We need a blank plate for the rating data of a valve actuator; what is printed on it is settled elsewhere.

It goes on the side of the actuator's cast and painted top cover. That wall is arched: seen from above, it bulges outward with a radius of 153 mm at the plate's height. It also leans inward by 1.5° toward the top. An area 80 mm wide and 45 mm high is free there.

The cover keeps water out to IP67, so its wall must not be pierced. The plate has to lie close to the wall over its whole area and stay on for the actuator's life, in sun, rain and short flooding, at -30 to 70 °C. People handle the cover when they set the switches, so no sharp edges. There is no other load. Order quantity is 3,000 a year.

The wall may not be pierced, so the plate has no holes and is bonded on. It measures 55 × 29 mm, cut by laser from 0.5 mm aluminium sheet, which doesn't rust.

A flat plate would touch only in the middle: over 55 mm the wall falls away by 55²/(8 × 153) = 2.5 mm at the ends. The plate is therefore curved to an inner radius of 152.8 mm, and the glue doesn't have to hold it bent. At that radius the sheet's skin is strained by only 0.25/153 = 0.16%, which is still elastic, so it must be bent tighter and spring back to size.

A plain cylinder is enough, although the wall leans. Over the plate's height the wall's radius changes by 29 × tan 1.5° = 0.8 mm, which alters the gap at the ends by about 0.01 mm.

The blanks are tumbled to take the sharpness off their edges, then painted black.

The part in OpenSCAD (millimetres):

```openscad
// Nameplate.

$fn = 720;

DRAFT = 1.5;
WALL = [71.5, 59.5, 0];
COVER_FLANGE = 7.5;
PLATE_W = 55;
PLATE_H = 29;
PLATE_T = 0.5;
PLATE_Z = 33;
PLATE_LEAN = (PLATE_Z - COVER_FLANGE) * tan(DRAFT);
PLATE_R = (pow(WALL[1], 2) + pow(WALL[0] - WALL[1], 2)) / 2 / (WALL[0] - WALL[1]) - PLATE_LEAN;
PLATE_ARC = PLATE_W / (PLATE_R + PLATE_T / 2) * 180 / PI;

rotate_extrude(angle = PLATE_ARC)
    translate([PLATE_R + PLATE_T / 2, 0])
        square([PLATE_T, PLATE_H], center = true);
```
